We need 100,000 rear covers a year for the left forearm and fist of a toy robot. Each closes on a front half and, with it, clamps the end of the upper arm. Measure from the middle of the elbow's cross pin, which is 6.4 mm across, 18 mm long and lies half in each part. The upper arm's tongue, 8.8 mm thick, must be gripped so that the forearm stays bent 24° forward. Above the tongue the upper arm is 14.8 mm across and leans 24° outward on its way down. It ends square, 9.9 mm above the pin's middle and 2.7 mm inboard, and the cover's mouth must clear it. The front half has two screw bosses, 12 mm down and 5 mm outboard, and 29 mm down and 7 mm outboard. Each ends in a spigot 4.4 mm across that stands 1 mm into this part. The 2.3 × 8 mm screws have 4.4 mm heads, come from behind and shouldn't stand out. The thigh passes 13 mm inboard. Of a 90 N test pull on the forearm, this half carries 45 N.

The clamping has to come from the two screws, so each gets a solid post from the parting to the back wall. A 4.6 mm socket takes the front half's spigot and lines up the seam. The screw head bears 2.6 mm from the parting, which leaves 1.6 mm of plastic under it and over 5 mm of thread in the front boss. A 4.7 mm well sinks the head out of sight and widens toward the outside, to leave the mould.

The cross pin lies in a half-round groove of 6.5 mm, backed by a 1.4 mm rib near each end; these take the 45 N. Two further ribs are cut at 24° and press on the back of the tongue, so the elbow can't straighten.

The cover is moulded in ABS with 1.5 mm walls. It is shaped as the back of a forearm and closed fist, with half of an armour spike on its outer side. Left solid, this half spike would be over 4 mm thick, nearly three times the wall, and its faces would sink. So it is hollowed from the parting, which leaves walls of 1.5 mm.

CAD program (FreeCAD, mm):

```python
"""Left forearm rear.

The middle of the elbow's cross pin is at x = 62, y = 0, z = 0. x runs outboard, y to the back from the parting, and z up the forearm.
"""

import math

import FreeCAD as App
import Part
from FreeCAD import Vector

WALL = 1.5
DRAFT = 0.8  # degrees, bosses and ribs
SHELL_DRAFT = 1.5
FAR = 60  # a length that reaches out of any shell
PLAY = 0.1
CLEAR_D = 2.5
BOSS_D, SPIGOT_L = 4.6, 1
WELL_D, WELL_BORE, SEAT = 7.1, 4.7, 2.6
BICEP_AT, BICEP_TILT = (52.8, 146.5), 24
BICEP = ((0, 7.8), (5.8, 8.7), (6.8, 8.7), (7.4, 7.4), (16, 7.4))  # length, radius
ELBOW_X, ELBOW_Z, ELBOW_BEND = 62, 122, 24
TONGUE_DEPTH = 4.4
KEY_D = 6.4
KEY_L = 18
SADDLE_XS, SADDLE_Z, SADDLE_T = (59, 63), (-3.4, 8.2), 1.4  # ribs that clamp the tongue and fix the bend
FOREARM = ((-37.5, 74, 81, 7.5, 6, 2.4), (-33.5, 65, 83.4, 12.3, 10.2, 2.5), (-28, 55, 84.4, 14.2, 12.6, 2.5), (-20.5, 52.5, 84.8, 14.2, 14.2, 2.4), (-12, 50.7, 82.3, 13.2, 14, 2.3),
           (-3, 50, 78, 12.1, 12, 2.2), (4, 50.6, 73.5, 11.2, 8.6, 2.2), (9.5, 52, 68, 10.6, 4.4, 2.2), (15, 54.5, 65, 10.2, 3, 2.2))  # from the elbow
FIST = ((-52.6, 57, 70.5, 11.5, 4.5, 3.5), (-51.2, 54.8, 73.3, 15, 7, 4), (-47, 53.6, 75.8, 17, 8.8, 4), (-39.5, 53.6, 77.4, 17, 9.6, 4), (-31.5, 56, 77.6, 12.6, 9.6, 3.6), (-25, 60, 75, 9, 8, 3))
SPIKE_PARTING = ((68.6, 0, 13.8), (70.6, 0, 14.2), (78, 0, 5), (83.6, 0, -9.5), (77, 0, -9.5), (69.5, 0, 3))
SPIKE_EDGE = ((69.8, 1.8, 13), (74.8, 5, 2.5), (80.6, 5.5, -9), (76, 7, -9), (70, 5.5, 2.5))
FOREARM_SCREWS = ((67, -12), (69, -29))


def slope(degrees):
    return math.tan(math.radians(degrees))


def polar(r, degrees, origin=(0, 0)):
    return origin[0] + r * math.cos(math.radians(degrees)), origin[1] + r * math.sin(math.radians(degrees))


def oblong(x0, x1, z0, z1):
    return (x0, z0), (x1, z0), (x1, z1), (x0, z1)


def outline(points, y):
    """A closed wire through points in XZ, at this y."""
    corners = [Vector(x, y, z) for x, z in points]
    return Part.makePolygon([*corners, corners[0]])


def rib(x, z0, z1):
    """A rib across x that thickens from the parting toward the wall."""
    start, end = -1, 20
    by = (end - start) * slope(DRAFT)
    x0, x1 = x - SADDLE_T / 2, x + SADDLE_T / 2
    return Part.makeLoft([outline(oblong(x0, x1, z0, z1), start),
                          outline(oblong(x0 - by, x1 + by, z0 - by, z1 + by), end)], True, True)


def post(at, start, end, d, draft=0):
    """A round bar along Y that leans in by draft from start to end."""
    base, along, length = Vector(at[0], start, at[1]), Vector(0, 1, 0), end - start
    if draft:
        return Part.makeCone(d / 2, d / 2 - length * slope(draft), length, base, along)
    return Part.makeCylinder(d / 2, length, base, along)


def enclosed(faces):
    """The solid within these faces."""
    shell = Part.makeCompound(faces)
    shell.sewShape()
    return Part.Solid(shell.Shells[0])


def facets(points):
    """The triangles of the convex hull that lie off the parting, each with its outward normal."""
    out = []
    for i, a in enumerate(points):
        for j, b in enumerate(points[:i]):
            for c in points[:j]:
                if a.y + b.y + c.y < 1e-6:
                    continue
                normal = (b - a).cross(c - a).normalize()
                heights = [(p - a).dot(normal) for p in points]
                if max(heights) < 1e-6:
                    out.append(((a, b, c), normal))
                elif min(heights) > -1e-6:
                    out.append(((a, b, c), normal * -1))
    return out


def gem(points, inset=0):
    """A faceted half block on the parting. With inset: the room in it, which runs past the parting."""
    sides = facets(points)
    if not inset:
        parting = [p for p in points if p.y == 0]
        loops = [parting, *(list(corners) for corners, normal in sides)]
        return enclosed([Part.Face(Part.makePolygon([*loop, loop[0]])) for loop in loops])
    xs, ys, zs = ([p[i] for p in points] for i in range(3))
    room = Part.makeBox(max(xs) - min(xs), max(ys) - min(ys) + 2, max(zs) - min(zs), Vector(min(xs), min(ys) - 1, min(zs)))
    for corners, normal in sides:
        beyond = Part.makeBox(2 * FAR, 2 * FAR, FAR, Vector(-FAR, -FAR, 0))
        beyond.Placement = App.Placement(corners[0] - normal * inset, App.Rotation(Vector(0, 0, 1), normal))
        room = room.cut(beyond)
    return room


def flowing(rows, count):
    """Rows at even steps, on curves that pass through the given ones and never overshoot them."""
    steps = [math.hypot(b[0] - a[0], max(abs(v - u) for u, v in zip(a[1:5], b[1:5]))) for a, b in zip(rows, rows[1:])]
    rates = [[(v - u) / h for u, v in zip(a, b)] for a, b, h in zip(rows, rows[1:], steps)]
    slopes = [rates[0], *([2 * p * q / (p + q) if p * q > 0 else 0 for p, q in zip(a, b)] for a, b in zip(rates, rates[1:])), rates[-1]]
    run, out = [0], []
    for h in steps:
        run.append(run[-1] + h)
    for i in range(count):
        s = run[-1] * i / (count - 1)
        k = min(sum(r <= s for r in run), len(steps)) - 1
        t, h = (s - run[k]) / steps[k], steps[k]
        out.append([(1 + 2 * t) * (1 - t) ** 2 * a + t * (1 - t) ** 2 * h * p + t * t * (3 - 2 * t) * b + t * t * (t - 1) * h * q
                    for a, b, p, q in zip(rows[k], rows[k + 1], slopes[k], slopes[k + 1])])
    return out


def inner_rows(rows, inset, open_top):
    """The rows of the surface that lies inset inside these: a ball of that radius is rolled along each profile."""
    heights = [r[0] for r in rows]

    def row_at(z):
        k = min(max(sum(h <= z for h in heights), 1), len(rows) - 1)
        t = min(max((z - heights[k - 1]) / (heights[k] - heights[k - 1]), 0), 1)
        return [a + (b - a) * t for a, b in zip(rows[k - 1], rows[k])]

    low, high = heights[0] + inset, heights[-1] - (-1 if open_top else inset)
    out = []
    for z in [low + (h - heights[0]) * (high - low) / (heights[-1] - heights[0]) for h in heights]:
        ball = [(row_at(z + dz), dr) for dr, dz in (polar(inset, a) for a in range(-90, 91, 6))]
        x0 = max(r[1] + dr for r, dr in ball)
        x1, front, rear = (min(r[i] - dr for r, dr in ball) for i in (2, 3, 4))
        if x1 - x0 > 1.5 and min(front, rear) > 0.5:
            out.append([z, x0, x1, front, rear, row_at(z)[5]])
    return out


def spline(points, start, end):
    """A smooth cubic through the points at even parameters, with these derivatives at its ends."""
    last = len(points) - 1
    poles = [points[0], points[0] + start * (1 / 3), *points[1:-1], points[-1] - end * (1 / 3), points[-1]]
    for _ in range(50):  # settles on the poles that pass through the points
        for k in range(2, last + 1):
            a, b = 1 / 4 if k == 2 else 1 / 6, 1 / 4 if k == last else 1 / 6
            poles[k] = (points[k - 1] - poles[k - 1] * a - poles[k + 1] * b) * (1 / (1 - a - b))
    curve = Part.BSplineCurve()
    curve.buildFromPolesMultsKnots(poles, [4, *[1] * (last - 1), 4], [float(k) for k in range(last + 1)], False, 3)
    return curve.toShape()


def section(row, past, lean, tilt):
    """One row as a wire. It leans in from the parting by lean and rises by tilt, which is the draft."""
    z, x0, x1, front, rear, full = row
    middle, half, deep = (x0 + x1) / 2, (x1 - x0) / 2, rear + past

    def point(degrees):
        c, s = polar(1, degrees)
        size = (abs(c) ** full + abs(s) ** full) ** (1 / full)
        c, s = c / size, s / size
        y = deep * s - past
        return Vector(middle + (half - min(lean * deep, half / 2) * s) * c, y, z + tilt * y)

    points = [point(k * 180 / 14) for k in range(15)]
    start, end = (point(0.1) - points[0]) * (1800 / 14), (points[-1] - point(179.9)) * (1800 / 14)
    return Part.Wire([spline(points, start, end), Part.makeLine(points[-1], points[0])])


def skin(rows, inset=0, open_top=False):
    """The smooth body through the rows, behind the parting. With inset it is smaller all round, and runs past the parting and past its open top."""
    fine = flowing(rows, 120)
    count = min(max(2 * len(rows), 8), 30)
    rows = flowing(inner_rows(fine, inset, open_top) if inset else fine, count)
    wires = []
    for k, row in enumerate(rows):
        a, b = rows[max(k - 1, 0)], rows[min(k + 1, count - 1)]
        steep = min(math.hypot(1, max(abs(b[1] - a[1]), abs(b[2] - a[2])) / (b[0] - a[0])), 3)
        t = k / (count - 1)
        tilt = slope(DRAFT) * ((1 - t) - (0 if open_top else t))
        wires.append(section(row, 0.5 if inset else 0, slope(SHELL_DRAFT) * steep, tilt))
    body = Part.makeLoft(wires, True, False, False, 8)
    # a true plane on the parting side
    parting, *others = sorted(body.Faces, key=lambda f: f.CenterOfMass.y)
    flat = Part.makeFace([parting.OuterWire], "Part::FaceMakerBullseye")
    return enclosed([*others, *flat.Faces])


def wells(places):
    """The socket, clearance hole and well of each screw."""
    steps = ((-1, SPIGOT_L, BOSS_D, 0), (SPIGOT_L, SEAT, CLEAR_D, 0), (SEAT, 36, WELL_BORE, -DRAFT))
    return [post(at, a, b, d, draft) for at in places for a, b, d, draft in steps]


FOREARM_PLACE = App.Placement(Vector(0, 0, ELBOW_Z), App.Rotation(Vector(1, 0, 0), -ELBOW_BEND))


def forearm_form(inset=0):
    return skin(FOREARM, inset, True).fuse(skin(FIST, inset))


def above_cuff():
    """What lies beyond the forearm's mouth, which is square to the bicep."""
    cuff_end = polar(BICEP[-1][0] + 0.6, BICEP_TILT - 90, BICEP_AT)
    points = [polar(a, BICEP_TILT, polar(b, BICEP_TILT + 90, cuff_end)) for a, b in oblong(-30, 30, 0, 30)]
    block = Part.Face(outline(points, -30)).extrude(Vector(0, 60, 0))
    return block.transformed(FOREARM_PLACE.inverse().toMatrix())


def make_left_forearm_rear():
    spike = [Vector(*p) for p in (*SPIKE_PARTING, *SPIKE_EDGE)]
    key_ribs = [rib(x, -KEY_D, KEY_D / 2 + SADDLE_T) for x in (ELBOW_X - KEY_L / 2 + 1.2, ELBOW_X + KEY_L / 2 - 1.2)]
    between = Part.makeBox(2 * ELBOW_X, FAR + TONGUE_DEPTH, 2 * ELBOW_Z, Vector(0, -FAR, 0))
    between = between.transformed(FOREARM_PLACE.inverse().toMatrix())
    saddles = [rib(x, *SADDLE_Z).cut(between) for x in SADDLE_XS]
    posts = [post(at, -1, 32, WELL_D, -DRAFT) for at in FOREARM_SCREWS]

    room = forearm_form(WALL).fuse(gem(spike, WALL))  # a solid spike would sink
    room = room.cut([*posts, *key_ribs, *saddles])

    half = forearm_form().cut(above_cuff()).fuse(gem(spike))
    half = half.cut(room)
    half = half.cut(Part.makeCylinder((KEY_D + PLAY) / 2, KEY_L, Vector(ELBOW_X - KEY_L / 2, 0, 0), Vector(1, 0, 0)))
    half = half.cut(wells(FOREARM_SCREWS))
    return half.removeSplitter()


result = make_left_forearm_rear()
Part.show(result)
```
